This plate closes the back of a joint motor, carries the shaft's rear bearing and surrounds the brake. Distances run from the motor housing's rear face.

Requirements:
- Motor housing: 90 mm outside, bored 76.06 mm; four M4 tie screws on an 83 mm circle, at 45° from the motor's leads.
- Bearing 25 × 37 × 7 mm, from 1 mm behind the face to 6 mm inside. It must hold the shaft both ways, at up to 3600 rpm.
- Inside the motor: windings from 2 mm on, at least 48 mm in bore. The rotor turns from 8 mm on; in the shorter motor from 6 mm, with a recess 44 mm across and 6 mm deep round the bearing's seat.
- Brake: turning parts up to 72 mm across, from 4.5 mm behind the face. A further plate follows at 15.5 mm and passes 2.9 N m forward.
- Three motor leads about 3 mm thick cross the outside; the motor later slides through a 94 mm bore.
- A cable saddle with an M2.5 screw sits on the side.
- 450 a year.

Everything that matters here is round and concentric, so the plate is turned from 6061-T6; the holes and the lead groove follow on the mill.

It is a shallow cup. A 76.05 mm pilot centres it in the motor housing with 0.01 mm of play. The bearing sits in a 37.01 mm bore, between a 34 mm lip at the front and a snap ring groove behind, which holds its outer ring both ways. The floor is 5.5 mm thick, pilot included, and ends 0.5 mm before the brake's turning parts. In front, the pilot stops 0.5 mm short of the windings. The boss round the bearing is 41.5 mm across and ends at 7.3 mm: 0.7 mm before the longer motor's rotor, and with 1.25 mm all round in the recess of the shorter one's.

The rim, bored 76 mm, leaves 2 mm round the 72 mm brake ring. It is 7 mm thick, enough for the 4.5 mm tie holes with 1.25 mm of metal on either side. A groove 12 mm wide and 4.5 mm deep takes the leads below the 90 mm skin, so they survive the passage through the 94 mm bore. The saddle's thread goes into the rim beside the groove.

The model, in build123d:

```python
"""Large brake plate."""

import math
from dataclasses import dataclass
from functools import cache
from build123d import *

class Sizes:
    """The named sizes of one kind of joint."""

    def __init__(self, **sizes):
        vars(self).update(sizes)


SLIP = 0.05
BOND = 0.06
CLOSE = 0.01  # H6 on h5: the pilots and bearing bores that centre a wave generator, and a dowel's free end
EDGE = 0.4  # lead-in chamfer
PITCH = {1.6: 0.35, 2: 0.4, 2.5: 0.45, 3: 0.5, 4: 0.7, 5: 0.8, 6: 1, 8: 1.25, 10: 1.5, 12: 1.75, 16: 2}
CLEAR = {1.6: 1.8, 2: 2.4, 2.5: 2.9, 3: 3.4, 4: 4.5, 5: 5.5, 6: 6.6, 8: 9, 16: 17.5}
BOARD = 1.6
BAND = 1.5
POCKET_FLOOR = 1  # under a brake spring
GROOVE_CORNER = 2.5  # of the groove for a motor's leads
BUSH = (3.5, 3, 2.5)
SPACER = 2
PILLAR = 8
BEARING_LIP = 1.3
MAGNET = (20, 33.5, 1.5)
SENSOR_GAP = 1.4
ENCODER_HUB, ENCODER_HUB_LIP = (23, 4.3), 1
SADDLE_ANGLE = -22.5
LARGE = Sizes(
    name="Large", d=128, wall=6, blend=65, seam=15, opening=(78.8, 60.4),
    cap_wall=2.5, cap_screw=3, cap_holes=(53, 32), cap_grip=5, cap_pocket=8.5, cap_boss=9,
    spigot=116, rim=88, radial=5, radials=12, radial_length=12, key=(4, 10), seal=124,
    gear_flange=8, ring=15, hood_plate=7.5, floor=6, out_screw=5, out_screws=12, out_length=12, dowel=5,
    motor=90, pilot_long=3, nose=48, bulkhead=5, ties=83, tie=4, notch=12, lead_groove=4.5,
    stator=76, rotor_bore=28, shaft_bore=19, hub_bore=24,
    cam_flange=50, cam_flange_width=4, cam_pilot=30, cam_circle=42, cam_screw=3, cam_length=8,
    front_bearing=("6806", 30, 42, 7), rear_bearing=("6805", 25, 37, 7), tube_bearing=("6803", 17, 26, 5),
    shaft_seal=(30, 37, 4), tube_seal=(18, 24, 4), snap_ring=(33.6, 38.2, 1.5),
    tube=18, tube_bore=14, plate_floor=4, plate_bore=76, cone=(36, 37.4), cone_ring=3.5, brake_ring=52, star=72, tooth=4,
    brake_circle=44, brake_holes=8, brake_screw=2.5, brake_length=10, star_gap=3, support=3, support_bore=50,
    spring=Sizes(wire=0.7, outer=4.4, coils=4.5, free=7.8, fitted=5.8),  # 10.7 N/mm, 21.5 N
    solenoid=(16, 18), solenoid_at=33, solenoid_thread=12, plunger=6, knob=9,
    pillars=33, encoder_board=75, driver_board=90, reliefs=[(37, 16, 43), (37, 16, -43)],  # in the driver board's edge, round the cap screws' bosses
    nudge=4.2, loop=27, bundle=4.2,  # a board's first shift, the bus loop's height and the bus's diameter
    cut=dict(motor=62, lead=105, link=125, encoders=40, brake=20, tube=56, branch=92, tube_signal=45, branch_signal=108, wrist=46),  # free lengths
    sensor_plug=30, plugs=dict(tube=(4, -21), branch=(4, 20), tube_signal=(-8, -23), branch_signal=(-3.5, 21), wrist=(-13, -14), motor=(30.5, 0), encoder=(-4, -35), brake=(-17.5, 0)),
)
SMALL = Sizes(
    name="Small", d=84, wall=4.5, blend=46, seam=4, opening=(55.6, 40.5),
    cap_wall=2, cap_screw=2.5, cap_holes=(42.5, 20), cap_grip=3.5, cap_pocket=6, cap_boss=7.5,
    spigot=74, rim=55, radial=4, radials=8, radial_length=8, key=(3, 8), seal=80,
    gear_flange=6, ring=10.5, hood_plate=5.5, floor=4, out_screw=3, out_screws=8, out_length=8, dowel=3,
    motor=62, pilot_long=2.5, nose=30, bulkhead=3.5, ties=56, tie=3, notch=10, lead_groove=3,
    stator=50, rotor_bore=16, shaft_bore=12, hub_bore=14.5,
    cam_flange=30, cam_flange_width=2.5, cam_pilot=19.5, cam_circle=24, cam_screw=2, cam_length=5,
    front_bearing=("6803", 17, 26, 5), rear_bearing=("6802", 15, 24, 5), tube_bearing=("6700", 10, 15, 4),
    shaft_seal=(17, 23, 3), tube_seal=(11, 17, 4), snap_ring=(21.3, 24.8, 1),
    tube=11, tube_bore=8, plate_floor=3, plate_bore=51, cone=(22, 23), cone_ring=2.5, brake_ring=34.5, star=49, tooth=3,
    brake_circle=28.5, brake_holes=4, brake_screw=1.6, brake_length=8, star_gap=2.5, support=2.5, support_bore=35,
    spring=Sizes(wire=0.5, outer=3, coils=3.5, free=4.6, fitted=3.5),  # 11.6 N/mm, 12.8 N
    solenoid=(11, 14), solenoid_at=23, solenoid_thread=8, plunger=4, knob=7,
    pillars=21, encoder_board=49.5, driver_board=61, reliefs=[],
    nudge=1, loop=21, bundle=2.6,
    cut=dict(motor=65, lead=95, link=105, encoders=35, brake=20, tube=31, branch=70, tube_signal=29, branch_signal=79),
    sensor_plug=20.8, plugs=dict(tube=(3.5, -13), branch=(3, 12), tube_signal=(-4.5, -12), branch_signal=(-6, 12.5), motor=(24.8, 0), encoder=(-3, -25), brake=(-12, 0)),
)
for f in (LARGE, SMALL):
    f.r = f.d / 2
    f.sleeve = f.d - 2 * BAND
    f.collar, f.seam_ring = f.spigot - 10, f.spigot - 8
    f.groove = f.seam_ring + 0.4  # the O-ring is stretched over the groove's inner wall, and stays there upside down
    f.peak = -f.plate_floor - f.cone_ring - 1  # ridge of the double cone
    f.star_back = f.peak - 0.5 - f.cone_ring
    f.preload_back = f.peak + 0.2
    f.spring_back = f.star_back + f.cone_ring - POCKET_FLOOR - f.spring.fitted
    f.plate_back = f.star_back - f.star_gap
    f.support_back = f.plate_back - f.support
    f.shaft_end = f.peak - 1
    f.tube_seat = f.shaft_end - 1
    f.encoder_at = f.support_back - SPACER
    f.motor_ring_at = f.encoder_at + SENSOR_GAP  # the two rings face the board from opposite sides
    f.output_ring_at = f.encoder_at - BOARD - SENSOR_GAP - MAGNET[2]
    f.tube_end = f.output_ring_at - ENCODER_HUB[1] + ENCODER_HUB_LIP
    f.board_bore, f.hub_boss = f.tube_bearing[1] + 1.5, f.tube_bearing[1] + 6
    f.bush = f.tube_bore + 2 * BUSH[0]
    f.liner = f.tube_bore - 0.2  # of the plastic at both ends of the cable tube, so that no wire touches a metal edge
    f.post_at = f.tube_bore / 2 - 0.7
    f.tie_at = f.post_at - f.bundle / 2
    f.driver_at = f.encoder_at - BOARD - PILLAR


@dataclass(frozen=True)
class Bore:
    """A hole from its mouth. thread: how deep it is tapped; head: a counterbore's diameter and depth."""
    at: tuple
    way: tuple
    d: float
    depth: float
    thread: float = 0
    blind: bool = False
    sink: float = 0
    head: tuple = ()
    ream: bool = False
    fine: float = 0

    @property
    def pitch(self):
        return self.fine or PITCH[self.d]

    @property
    def plane(self):
        """At the mouth, with z out of the hole."""
        return Plane(self.at, z_dir=-Vector(self.way))


def polar(r, angle, z=0):
    return (r * math.cos(math.radians(angle)), r * math.sin(math.radians(angle)), z)


def spaced(count, first=None):
    return [(180 / count if first is None else first) + k * 360 / count for k in range(count)]


def axial(circle, angles, z, way, **hole):
    return [Bore(polar(circle / 2, a, z), (0, 0, way), **hole) for a in angles]


def radial(across, angles, z, plane=Plane.XY, **hole):
    turned = lambda p: tuple(plane.from_local_coords(p))
    return [Bore(turned(polar(across / 2, a, z)), turned(polar(-1, a)), **hole) for a in angles]


def tie_holes(f, z, depth):
    return axial(f.ties, spaced(4), z, 1, d=CLEAR[f.tie], depth=depth)


def saddle_thread(f):
    wall = (f.motor - f.plate_bore) / 2 + 0.3
    return radial(f.motor, [SADDLE_ANGLE], f.plate_back / 2, d=2.5, depth=wall, thread=wall)


def spin(points, plane=Plane.XY, mode=Mode.ADD, arc=360):
    """Revolves an outline of (diameter, z) about the z axis of plane."""
    with BuildSketch(Plane(plane.origin, plane.x_dir, -plane.y_dir)) as outline:
        Polygon(*[(d / 2, z) for d, z in points], align=None)
    return revolve(outline.sketch, Axis(plane.origin, plane.z_dir), arc, mode=mode)


def annulus(bore, d, z0, z1, plane=Plane.XY, mode=Mode.ADD):
    return spin([(bore, z0), (d, z0), (d, z1), (bore, z1)], plane, mode)


def stepped(rows, end, side, edge=EDGE, first=0, last=0):
    """One side of a turned outline from rows of (diameter, z at which it begins), with its corners chamfered. side: 1 outside, -1 inside; first, last: other chamfers at its ends."""
    points = []
    for k, (d, z0) in enumerate(rows):
        z1 = rows[k + 1][1] if k + 1 < len(rows) else end
        drop = [side * (d - rows[n][0]) / 2 if 0 <= n < len(rows) else math.inf for n in (k - 1, k + 1)]
        a, b = (own if own and v == math.inf else edge if v > 2 * edge else 0 for v, own in zip(drop, (first, last)))
        points += [(d - 2 * side * a, z0)] * bool(a) + [(d, z0 + a), (d, z1 - b)] + [(d - 2 * side * b, z1)] * bool(b)
    return points


def turn(profile):
    outside, inside = profile
    return spin(outside + inside[::-1])


def drill(holes):
    """Cuts the holes out of the piece that is being built."""
    cutters = []
    for h in holes:
        mouth = [(h.sink, -0.5), (h.sink, 0), (h.d, (h.sink - h.d) / 2)] if h.sink else [(h.head[0], 0), h.head, (h.d, h.head[1])] if h.head else [(h.d, 0)]
        core = h.d - h.pitch if h.thread and h.blind else h.d
        end = [(h.d, h.thread), (core, h.thread)] * (core < h.d) + [(core, h.depth), (0, h.depth + 0.3 * core * h.blind)]
        cutters.append(spin([(0, mouth[0][1]), *mouth, *end], Plane(h.at, z_dir=h.way), Mode.PRIVATE))
    add(cutters, mode=Mode.SUBTRACT)


def brake_plate_profile(f):
    """The rear bearing locates the shaft both ways: its outer ring lies between this lip and a snap ring, its inner between the shaft's shoulder and the brake hub."""
    _, _, outer, wide = f.rear_bearing
    end = wide - 1 + BEARING_LIP
    return (stepped([(f.motor, f.plate_back), (f.stator + BOND - CLOSE, 0), (outer + 4.5, 1.5)], end, 1),
            stepped([(f.plate_bore, f.plate_back), (outer + CLOSE, -f.plate_floor), (outer - 3, wide - 1)], end, -1, 0.2))


def snap_groove(f):
    """Diameter, z from and to."""
    _, d, thick = f.snap_ring
    return d, -1 - thick, -1 + SLIP


def lead_groove(f):
    """The motor's leads lie in it, below the plate's skin, while the motor slides through the bore that it is fitted in."""
    with BuildSketch() as outline:
        with Locations((f.motor / 2, 0)):
            RectangleRounded(2 * f.lead_groove, f.notch, GROOVE_CORNER)
    return outline.sketch


def brake_plate(f):
    with BuildPart() as part:
        turn(brake_plate_profile(f))
        annulus(0, *snap_groove(f), mode=Mode.SUBTRACT)
        extrude(lead_groove(f), f.plate_back, mode=Mode.SUBTRACT)
        drill(tie_holes(f, f.plate_back, -f.plate_back) + saddle_thread(f))
    return part.part


@cache
def make_large_brake_plate():
    return brake_plate(LARGE)


result = make_large_brake_plate()
```
